- Hold a depth camera upright behind a window in a robot's front skirt, so that it keeps its aim.
- Datum: the camera's rear face, and the top of the floor plate below it.
- Camera: 90 x 25 x 25 mm, 85 g, its middle 36 mm above the plate. It has two ears, 3 mm thick and 14 mm high, with 3.4 mm holes 102 mm apart. M3 x 6 screws enter from the front.
- Its USB plug leaves through the rear face, 33 mm to one side, and needs a 20 mm opening.
- Floor plate: two 3.4 mm holes, 80 mm apart and 16 mm ahead of the datum. Screws come from below.
- The window's inner face is 27.5 mm ahead of the datum.
- Indoor floors, sometimes damp; 300 a year.

An angle with one fold does the whole job: an upright behind the camera and a foot beneath it. I cut and fold it from 3 mm DC01, and have it zinc plated, because bare DC01 would rust on damp floors. The thickness comes from the threads. All four M3 holes are tapped in the sheet, and 3 mm gives one diameter of thread, which is also what an M3 x 6 screw has left after the camera's ear. No loose nuts are needed in a tight corner.

The foot points forward, under the camera, and ends 25 mm ahead of the datum, 2.5 mm short of the window's plane. The stand is 120 mm wide, which leaves 9 mm outside each camera screw. It is 52 mm high, so 6 mm of metal remains above the 20 mm hole for the plug.

The model, in CadQuery:

```python
"""Camera stand. The origin lies on top of the floor plate at the upright's rear face, 3 mm behind the camera's rear face; forward is -X.
EYE_Z and BASE_Z are heights above the ground."""

import cadquery as cq

TAPPED_T = 3
EYE_Z = 66
WIRE_WAY = 20  # passes a USB plug
BASE_Z = 26
BASE_T = 4
BASE_TOP = BASE_Z + BASE_T
CAMERA_HOLES = [(-51, 0), (51, 0)]
CAMERA_PLUG = -33
CAMERA_STAND = (120, 52, 28)
CAMERA_STAND_SCREWS = [(-19, -40), (-19, 40)]


width, height, foot = CAMERA_STAND
t = TAPPED_T

# The section of the folded sheet: the inner radius equals the thickness.
stand = (
    cq.Workplane("XZ")
    .moveTo(-foot, 0)
    .lineTo(-2 * t, 0)
    .tangentArcPoint((0, 2 * t), relative=False)
    .lineTo(0, height)
    .lineTo(-t, height)
    .lineTo(-t, 2 * t)
    .tangentArcPoint((-2 * t, t), relative=False)
    .lineTo(-foot, t)
    .close()
    .extrude(width / 2, both=True)
)

stand = (
    stand.copyWorkplane(cq.Workplane("XY", origin=(0, 0, t)))
    .pushPoints(CAMERA_STAND_SCREWS)
    .hole(3)
)

stand = (
    stand.copyWorkplane(cq.Workplane("YZ", origin=(0, 0, EYE_Z - BASE_TOP)))
    .pushPoints([(-CAMERA_PLUG, 0)])
    .hole(WIRE_WAY)
    .pushPoints(CAMERA_HOLES)
    .hole(3)
)

result = stand
```
